A belt drive's intermediate shaft slips into its housing with its bearings. Something must keep the upper bearing from rising. Origin: the shaft's axis at the housing's flat top; sizes in mm.

1. The bearing's outer ring is 19 outside and 17 inside, and lies 0.2 below the top. It must not be squeezed. Its inner ring, 11 across, turns.
2. Two M4 screws with heads 2.2 high clamp the housing down at x −19, y ±6.5. When the belt is tensioned, the housing moves up to 1 mm either way under them.
3. A pulley turns 5.8 above the top.
4. The upward force is at most 20 N.
5. With the screws out, the shaft must lift out by hand.
6. 120 a year.

The two housing screws are there already, so a flat fork under their heads needs no fastener of its own. It rests on the housing's top. The bearing lies 0.2 mm lower, so it is held in but not squeezed.

The fork's bore is 15 mm. The screws hold the fork while the housing moves 1 mm, and its 4.5 mm holes add 0.25 mm of play, so it can sit 1.25 mm off the bearing's axis. Its edge is then between 6.25 and 8.75 mm from that axis. It still covers the ring from 8.75 to 9.5 mm, and stays clear of the turning inner ring at 5.5 mm. The fork ends at x −3 and leaves the other side open.

Under the pulley there is room for 5.8 − 2.2 = 3.6 mm. With 2 mm sheet, 1.6 mm stay free over the heads. Lifting with 20 N at the fork's tips, 16 mm from the screws, gives 320 / 10.7 = 30 MPa between their 4.5 mm holes; S235 yields at 235.

It is laser-cut from S235, tumbled and zinc-plated.

The model, in OpenSCAD:

```openscad
// Idler keeper.
// Lies under the housing's two screws, and its fork keeps the upper bearing's outer ring in.

$fn = 96;
eps = 0.01;

PANEL = 2;
IDLER_SCREWS = [[-19, -6.5], [-19, 6.5]];
BEARING_698 = [8, 11, 19, 6];
CLEAR_4 = 4.5;
ORIGIN = [[0, 0]];

// Round stock between two levels.
module boss(d, z0, z1, at = ORIGIN) {
    for (p = at)
        translate([p[0], p[1], z0])
            cylinder(d = d, h = z1 - z0);
}

module hole(d, z0, z1, at = ORIGIN) {
    boss(d, z0 - eps, z1 + eps, at);
}

module prism(points, z0, z1, r = 0) {
    translate([0, 0, z0])
        linear_extrude(z1 - z0)
            offset(r = r)
                offset(delta = -r)
                    polygon(points);
}

IDLER_SLACK = 1;

module idler_keeper() {
    difference() {
        prism([[-25.5, -12.5], [-14, -12.5], [-3, -10.5], [-3, 10.5], [-14, 12.5], [-25.5, 12.5]], 0, PANEL, r = 1);
        hole(BEARING_698[2] - 2 - 2 * IDLER_SLACK, 0, PANEL);
        hole(CLEAR_4, 0, PANEL, IDLER_SCREWS);
    }
}

idler_keeper();
```
